At a robot's elbow, this part joins the output of a strain-wave reducer to the aluminium arm below it and centres one on the other. Taking the arm's top face as zero, the arm is 8 mm thick there, with a Ø24 bore; the output face must stand at 5 mm and has a Ø24 recess 5 mm deep and eight M8 threads on Ø42, for screws that come up through the arm. A 4 mm dowel on a Ø50 circle, midway between two screws, fixes the angle of all three, and the reducer's case, which turns against the output, begins 0.5 mm above the output face, outside Ø58. The heads of its eighteen M3 screws, on Ø79, hang 3 mm below it and turn with it, so that only Ø73.5 is free between them. The joint passes 56 N m of twist and 40 N m of tilt, and 600 are needed a year.

The part is a spacer with a spigot on each side, so it is turned from C45 in one piece, which keeps both spigots on one axis, then drilled and blackened.

The disc is 5 mm thick, as the gap demands, and Ø72. That is wider than the output, so tilt is spread over more of the aluminium arm. Its top is flat and stays 0.5 mm under the turning case, and its rim stays 0.75 mm inside the case's screw heads, so it can't be made much wider.

The upper spigot is Ø23.96 and 4.5 mm high, a close fit that does not touch the recess's floor. The lower one has 0.12 mm of play, because it must enter its bore together with the dowel. It is 7 mm long and so ends inside the arm's 8 mm.

Eight 9 mm holes pass the M8 screws. Each carries 56 / 0.021 / 8 = 333 N by friction, so the reamed dowel hole only has to keep the angle.

The model, in CadQuery:

```python
"""J2 output disc."""

import cadquery as cq

SLIP = 0.04
LEAD_IN = 0.5
DOWELLED_PLAY = 0.12  # of the lower spigot in the arm's bore, which it enters together with the dowel

OUT_CIRCLE = 42
OUT_SCREW_CLEAR = 9
OUT_PILOT = 24
OUTPUT_SCREWS = 8
OUTPUT_PILOT_H = 5
PIN_D = 4
OUTPUT_PIN_CIRCLE = 50
INNER_WALL = 8

J2_DISC_D, J2_DISC_T = 72, 5  # the dark disc between the links; its two spigots centre the output on the inner link

top = cq.Workplane("XY", origin=(0, 0, J2_DISC_T))

disc = (
    cq.Workplane("XY")
    .circle(J2_DISC_D / 2)
    .extrude(J2_DISC_T)
    .edges("%CIRCLE")
    .chamfer(LEAD_IN)
)

# Clearance holes on the bolt circle that both reducers' outputs have, and the dowel between two of them
disc = (
    disc.copyWorkplane(top)
    .polarArray(OUT_CIRCLE / 2, 0, 360, OUTPUT_SCREWS)
    .hole(OUT_SCREW_CLEAR)
    .copyWorkplane(top)
    .polarArray(OUTPUT_PIN_CIRCLE / 2, 180 / OUTPUT_SCREWS, 360, 1)
    .hole(PIN_D)
)

lower_spigot = (
    cq.Workplane("XY")
    .circle((OUT_PILOT - DOWELLED_PLAY) / 2)
    .extrude(1 - INNER_WALL)
    .faces("<Z")
    .edges()
    .chamfer(LEAD_IN)
)

upper_spigot = (
    top.circle((OUT_PILOT - SLIP) / 2)
    .extrude(OUTPUT_PILOT_H - 0.5)
    .faces(">Z")
    .edges()
    .chamfer(LEAD_IN)
)

result = disc.union(lower_spigot).union(upper_spigot)
```
